Two robot cables, 16 and 10 mm thick, enter a hollow cast arm along its shoulder axis, through an opening that also gives access to the joint's screws. This part closes that opening and holds the split rubber entry that grips the cables; the entry is made for a 40 mm hole in a 3 mm panel. From a datum at the shoulder axis on the arm's flat outer rim, the opening is 156 mm across, the rim ends at 190 mm, and four M5 threads lie on a 172 mm circle. The cables tug and twist as the arm swings through 250°, in coolant mist and swarf. It comes off for service, and 40 are needed a year.

The cable entry wants a 3 mm panel, and the rim is flat, so this is a plain disc of 3.04 mm S235, laser cut and painted. Steel of that gauge is stiff enough across a 156 mm opening to resist cable tugs.

The disc is 188 mm across. It covers the opening with about 16 mm of land all round and stays just inside the rim's edge, so nothing catches on it. Four 5.5 mm holes on the 172 mm circle take M5 screws, which lets it come off without disturbing the joint.

The disc is fitted on a bead of silicone flange sealant, since dry it would let coolant mist into the arm between screws 122 mm apart. The bead lies on the 5 mm of rim between the opening and the screw holes, and silicone sets against the disc's paint too. It is scraped off and renewed each time the cover comes off.

The 40 mm hole is central, on the shoulder axis. There the arm's swing only twists the cables and does not drag them round in a circle.

The model, in CadQuery:

```python
"""Shoulder hub cover."""

import cadquery as cq

SHEET = 3.04
OUT_PCD = 124
CLEAR = {3: 3.4, 4: 4.5, 5: 5.5, 6: 6.6, 8: 9, 10: 11, 12: 13.5, 16: 17.5}

hub_opening = OUT_PCD + 30

result = (
    cq.Workplane("XY")
    .circle(hub_opening / 2 + 17)  # fitted on a bead of silicone flange sealant, inside the screws
    .extrude(SHEET)
    .faces(">Z")
    .workplane(origin=(0, 0, SHEET))
    .polarArray((hub_opening + 18) / 2, 45, 360, 4)
    .hole(CLEAR[5])
    .faces(">Z")
    .workplane(origin=(0, 0, SHEET))
    .hole(40)  # for the split cable entry; the cables' plugs, up to 37 mm across, pass too
)
```
